An optical encoder reads a glass disc through a small fixed grating. This part holds lamp, grating and circuit board in line with the shaft. The datum is its mounting face, height rearward; angles are seen from the rear.

A hub 49.97 mm across, concentric with the shaft, stands 3.5 mm out of the mounting face. Three M3 threads lie there on a 63 mm circle at 0°, 120° and 240°. The disc is 42 mm across with its underside at 15 mm; below it turns a hub of 22 mm, and of 14 mm under 13.5 mm.

The track has 18 mm radius and is read at 270°. There the grating, 6.5 mm square and 0.5 mm thick, must lie 0.5 mm under the disc, with a lamp 4.7 mm across and 4.5 mm long beneath. The lamp's wires leave outward.

The board, 64 mm across, lies at 18.5 mm: M3 screws on a 55 mm circle at 90°, 210° and 330°, and 2 mm dowels on the same circle at 198° and 342°. Stay within 75 mm across. Quantity: 10,000 a year.

What counts is that grating and board agree with the shaft's axis. So the pocket for the grating and both dowel holes are cut in one set-up, located on the 50 mm pilot bore that sits on the hub. The dowel holes are held to 0.04 mm.

The rest is a die-casting in A380: a ring 56 mm across with a 2.5 mm floor, three ears for the mounting screws and three posts up to the board at 18.5 mm. Two posts are lengthened sideways to hold a dowel beside the screw. The ring ends at 15 mm, level with the disc's underside. The posts clear the disc's edge by about 3 mm, and a 24 mm hole passes the hub.

A square boss rises from the floor to 14.4 mm. Its pocket is 0.4 mm deep, so the grating's top comes to 14.5 mm, half a millimetre under the disc. The pocket has 0.04 mm of play and relieved corners, since a cutter leaves them round. The lamp goes in from below through a 4.8 mm hole, and a 5 mm gap in the ring lets its wires out.

The model, in CadQuery:

```python
"""Optics carrier."""

import math
import cadquery as cq

STOCK = 0.5  # left on a cast face that is machined
CORE_DRAFT = 3
CLEAR = {3: 3.4, 4: 4.5, 5: 5.5}
PITCH = {3: 0.5, 4: 0.7, 5: 0.8, 8: 1.25}
FLANGE_T = 10
FRAME_L = 88.5
X_FRAME_END = -FLANGE_T - FRAME_L
TAIL_D = 14
HUB_SEAT_D = 8
X_HUB_SEAT = -114.5
BRACKET_T, ADAPTER_T = 4.5, 4.5
REAR_HUB_D = 50
X_ADAPTER = X_FRAME_END - BRACKET_T
X_CARRIER = X_ADAPTER - ADAPTER_T
HUB_BORE_L = 7.5
TRACK_R = 18
CARRIER_OD, CARRIER_ID, CARRIER_H, CARRIER_FLOOR, CARRIER_HOLE_D, CARRIER_GAP = 56, 48.5, 15, (9, 11.5), 24, 5
EAR_PCD, EAR_D, EAR_T, POST_PCD, POST_D, POST_TOP = 63, 8, 4, 55, 6.5, 18.5
CARRIER_PILOT_L = 4
POST_TAP_DEPTH = 7.5
LAMP_D = 4.7
LAMP_BOSS_W = 9.5
GRATING_W = 6.5
GRATING_T = 0.5
GRATING_PLAY, GRATING_SUNK, GRATING_RELIEF_D = 0.04, 0.4, 2
DOWEL_D = 2
DOWEL_DEPTH = 5.5
DOWEL_ANGLES = (198, 342)
SHIM, DISC_GAP = (HUB_SEAT_D + 0.1, TAIL_D, 0.5), 0.5  # the shim is picked from 0.1 to 0.9, and sets the gap over the grating to within 0.1
BOARD_D = 64
X_DISC = X_HUB_SEAT - SHIM[2] - HUB_BORE_L
GRATING_SEAT = X_CARRIER - X_DISC - DISC_GAP - GRATING_T
LAMP_BOSS_TOP = GRATING_SEAT + GRATING_SUNK


def polar(r, degrees):
    return r * math.cos(math.radians(degrees)), r * math.sin(math.radians(degrees))


def circle_of(d, count, start=0):
    return [polar(d / 2, start + 360 * k / count) for k in range(count)]


def square_of(side):
    return circle_of(side * math.sqrt(2), 4, 45)


def lean(height, degrees=CORE_DRAFT):
    return height * math.tan(math.radians(degrees))


EAR_HOLES = circle_of(EAR_PCD, 3)
POST_HOLES = circle_of(POST_PCD, 3, 90)
DOWEL_HOLES = [polar(POST_PCD / 2, a) for a in DOWEL_ANGLES]


def turned(corners):
    """A half section (r, z) revolved about z."""
    return cq.Workplane("XZ").polyline(corners).close().revolve(360, (0, 0, 0), (0, 1, 0))


def drill_point(d, depth):
    """The half section of a blind tapped hole, drawn at its major diameter, with the tap drill's room below."""
    core, floor = (d - PITCH[d]) / 2, depth + 3 * PITCH[d]
    return [(0, 0), (d / 2, 0), (d / 2, -depth), (core, -depth), (core, -floor), (0, -floor - lean(core, 20))]


LAMP_AT = (0, -TRACK_R)
CARRIER_GAP_FROM = TRACK_R + LAMP_BOSS_W / 2 + 0.5
GRATING_RELIEFS = [(LAMP_AT[0] + x, LAMP_AT[1] + y) for x, y in square_of(GRATING_W - 0.6 * GRATING_RELIEF_D)]
DOWELLED_POSTS = list(zip(POST_HOLES[1:], DOWEL_HOLES))


def dowelled_post(screw, dowel):
    (x0, y0), (x1, y1) = screw, dowel
    return (
        cq.Workplane("XY", origin=((x0 + x1) / 2, (y0 + y1) / 2, -STOCK))
        .slot2D(math.dist(screw, dowel) + POST_D + 1, POST_D + 1, math.degrees(math.atan2(y1 - y0, x1 - x0)))
        .extrude(POST_TOP + 2 * STOCK, taper=1.5)
    )


def carrier_underside():
    skirt, under = REAR_HUB_D / 2 - STOCK, CARRIER_FLOOR[0]
    room = turned([(0, -STOCK), (skirt, -STOCK), (skirt - lean(under), under), (0, under)])
    return room.faces(">Z").edges("%CIRCLE").fillet(1)


def carrier_gap():
    """Lets the lamp's lead out."""
    profile = cq.Sketch().rect(CARRIER_GAP, BOARD_D - CARRIER_GAP_FROM).vertices(">Y").fillet(1.5)
    return (
        cq.Workplane("XY", origin=(0, -(BOARD_D + CARRIER_GAP_FROM) / 2, CARRIER_H))
        .placeSketch(profile)
        .extrude(-(CARRIER_H + STOCK), taper=CORE_DRAFT)
    )


def cast_optics_carrier():
    """z = 0 is the mounting face, as machined."""
    outer, inner, hole, (under, floor) = CARRIER_OD / 2, CARRIER_ID / 2, CARRIER_HOLE_D / 2, CARRIER_FLOOR
    casting = turned([
        (hole, -STOCK), (outer, -STOCK), (outer - lean(CARRIER_H, 1.5), CARRIER_H),
        (inner + lean(CARRIER_H - floor), CARRIER_H), (inner, floor),
        (hole + lean(floor - under), floor), (hole, under),
    ])
    # The corner between the floor and the inner wall
    casting = casting.edges("%CIRCLE").edges(cq.selectors.RadiusNthSelector(2)).fillet(0.8)

    tab_from, tab_to = outer - 2, EAR_PCD / 2 + EAR_D / 2
    tab = (
        cq.Workplane("XY", origin=((tab_from + tab_to) / 2, 0, -STOCK))
        .placeSketch(cq.Sketch().rect(tab_to - tab_from, EAR_D).vertices(">X").fillet(3.5))
        .extrude(EAR_T + STOCK, taper=CORE_DRAFT)
    )
    plain_post = (
        cq.Workplane("XY", origin=(*POST_HOLES[0], -STOCK))
        .circle((POST_D + 1) / 2)
        .extrude(POST_TOP + 2 * STOCK, taper=1.5)
    )
    for k, post in enumerate((plain_post, *(dowelled_post(*pair) for pair in DOWELLED_POSTS))):
        casting = casting.union(tab.rotate((0, 0, 0), (0, 0, 1), 120 * k)).union(post)

    lamp_boss = (
        cq.Workplane("XY", origin=(*LAMP_AT, floor))
        .placeSketch(cq.Sketch().rect(LAMP_BOSS_W, LAMP_BOSS_W).vertices().fillet(2))
        .extrude(LAMP_BOSS_TOP - floor, taper=CORE_DRAFT)
    )
    return casting.cut(carrier_underside()).union(lamp_boss).cut(carrier_gap())


pilot = REAR_HUB_D / 2
machined = cq.Workplane("XY").box(2 * BOARD_D, 2 * BOARD_D, POST_TOP, centered=(True, True, False))
carrier = (
    cast_optics_carrier()
    .intersect(machined)
    .cut(turned([(0, 0), (pilot + 0.3, 0), (pilot, 0.3), (pilot, CARRIER_PILOT_L), (0, CARRIER_PILOT_L)]))
)

# The grating's pocket and the board's dowels register both to the pilot
pocket = (
    cq.Workplane("XY", origin=(0, 0, GRATING_SEAT))
    .pushPoints([LAMP_AT])
    .rect(GRATING_W + GRATING_PLAY, GRATING_W + GRATING_PLAY)
    .extrude(GRATING_SUNK)
    .pushPoints(GRATING_RELIEFS)
    .circle(GRATING_RELIEF_D / 2)
    .extrude(GRATING_SUNK)
)
carrier = (
    carrier.cut(pocket)
    .copyWorkplane(cq.Workplane("XY", origin=(0, 0, POST_TOP)))
    .pushPoints(DOWEL_HOLES)
    .hole(DOWEL_D, DOWEL_DEPTH)
    .pushPoints(DOWEL_HOLES)
    .hole(DOWEL_D - 0.1, DOWEL_DEPTH + 1)
    .pushPoints([LAMP_AT])
    .hole(LAMP_D + 0.1)
    .pushPoints(EAR_HOLES)
    .hole(CLEAR[3])
)
tapped_hole = turned(drill_point(3, POST_TAP_DEPTH))
for x, y in POST_HOLES:
    carrier = carrier.cut(tapped_hole.translate((x, y, POST_TOP)))

result = carrier
```
